This shelf carries the fuse box, two relays and the battery plug's holder in the right of the hull, and covers the drive chain below. Measure x outward from the robot's centreline and y rearward from the hull's middle.

- Supports, level with each other: M4 posts at x 110, y -170 and 20; a wall's top edge at x 149 to 152.
- Side plate at x 222. Chain guards end at y -183 and start again at y 78.5. The chain runs 6 mm below the supports.
- Fuse box: M4 at x 103 and 163, y -106. Relays: M4 at x 173 and 189, y 26 and 62.
- Plug holder, hanging below: 2.9 mm screws at x 117.5 and 136.5, y 38. The plug itself rises through x 109 to 145, y 44 to 60.
- A chain tensioner rises at y -4, 28 mm wide, from x 144 outward.

Load is 0.2 kg of boxes and a 50 N pull on the plug. 50 a year.

Everything here bolts to one level, so a flat plate does it: 2 mm 5052-H32, laser-cut and painted, with no folds. The two posts and the wall's edge carry it, and the plug's pull comes in about 25 mm from the rear post.

The outer edge runs at x 221, 1 mm off the side plate, and from y -182 to 77.5, so the chain is covered between the two guards, except at the tensioner. Two cut-outs shape the rest:

- Behind y 43.5 the plate is cut back to x 149, which lets the battery plug rise past its edge while the holder's screws still have metal round them.
- A 32 mm notch, open to the outer edge, clears the tensioner by 2 mm on each side. The shelf can be lifted off without touching the chain.

The box holes are 4.5 mm for M4 screws from below. Their 2.2 mm button heads stay above the chain.

CAD program (build123d, mm):

```python
"""Right shelf. The robot's right is -x here, so the brief's x is taken negative; z = 0 is the underside, which lies on the supports."""

from build123d import *

SIDES = (1, -1)  # left, right
CUT = Mode.SUBTRACT
CLEAR = {2.9: 3.4, 3: 3.4, 4: 4.5, 4.2: 4.5, 5: 5.5, 6: 6.6, 6.3: 6.6, 8: 9, 10: 11}
SHEET = 3
HALF_W = 225
FLOOR_T = 2
INNER = HALF_W - SHEET
FLOOR_BARS = (-170, 20)
POST_L = 70
WALL_X = INNER - POST_L - SHEET  # inboard face of the chain wall
TENSIONER_Y = -4
SHELF_X = (85, INNER - 1)
SHELF_Y = (-182, 77.5)
SHELF_POST_X = 110
FUSE_BOX = ((-133, -106), (90, 90, 31), 60)
RELAY_SIZE, RELAY_PITCH, RELAYS = (28, 28, 26), 16, [(-181, 62), (-181, 26)]
BATTERY_PLUG_AT = Vector(-127, 52, 140)
BATTERY_PLUG = (35, 16, 48)
BATTERY_PLUG_SCREWS = [(BATTERY_PLUG_AT.X + s * 9.5, BATTERY_PLUG_AT.Z + 20) for s in SIDES]
HOLDER_Y = (32, BATTERY_PLUG_AT.Y - BATTERY_PLUG[1] / 2)
HOLDER_SCREWS = [(x, sum(HOLDER_Y) / 2) for x, _ in BATTERY_PLUG_SCREWS]


def about(centre, points):
    return [(centre[0] + u, centre[1] + v) for u, v in points]


def circles(points, d, mode=CUT):
    with Locations(*points):
        Circle(d / 2, mode=mode)


def window(us, vs, r=0, mode=CUT):
    with Locations((sum(us) / 2, sum(vs) / 2)):
        width, height = abs(us[1] - us[0]), abs(vs[1] - vs[0])
        RectangleRounded(width, height, r, mode=mode) if r else Rectangle(width, height, mode=mode)


def outline(points, r=0, mode=Mode.ADD):
    """A closed polygon with rounded corners."""
    with BuildSketch(mode=Mode.PRIVATE) as shape:
        with BuildLine():
            FilletPolyline(*points, radius=r, close=True) if r else Polyline(*points, close=True)
        make_face()
    add(shape.sketch, mode=mode)


def feet(unit):
    """The two fixing holes under a bought box."""
    at, _, pitch = unit
    return about(at, [(-pitch / 2, 0), (pitch / 2, 0)])


RELAY_UNITS = [(at, RELAY_SIZE, RELAY_PITCH) for at in RELAYS]


def shelf(side, corners, units):
    """It also covers the chain between the two guards."""
    with BuildPart() as plate:
        with BuildSketch():
            outline([(side * x, y) for x, y in corners][::side], 4)
            window((side * (WALL_X - 6), side * HALF_W), (TENSIONER_Y - 16, TENSIONER_Y + 16), 2)  # the tensioner stands in this notch
            circles([(side * SHELF_POST_X, y) for y in FLOOR_BARS] + [p for unit in units for p in feet(unit)], CLEAR[4])
            if side < 0:
                circles(HOLDER_SCREWS, CLEAR[2.9])
        extrude(amount=FLOOR_T)
    return plate.part


(inner, outer), (front, rear), step = SHELF_X, SHELF_Y, HOLDER_Y[1] - 0.5  # cut back for the battery's plug

result = shelf(-1, [(inner, front), (outer, front), (outer, rear), (WALL_X, rear), (WALL_X, step), (inner, step)], [FUSE_BOX, *RELAY_UNITS])
```
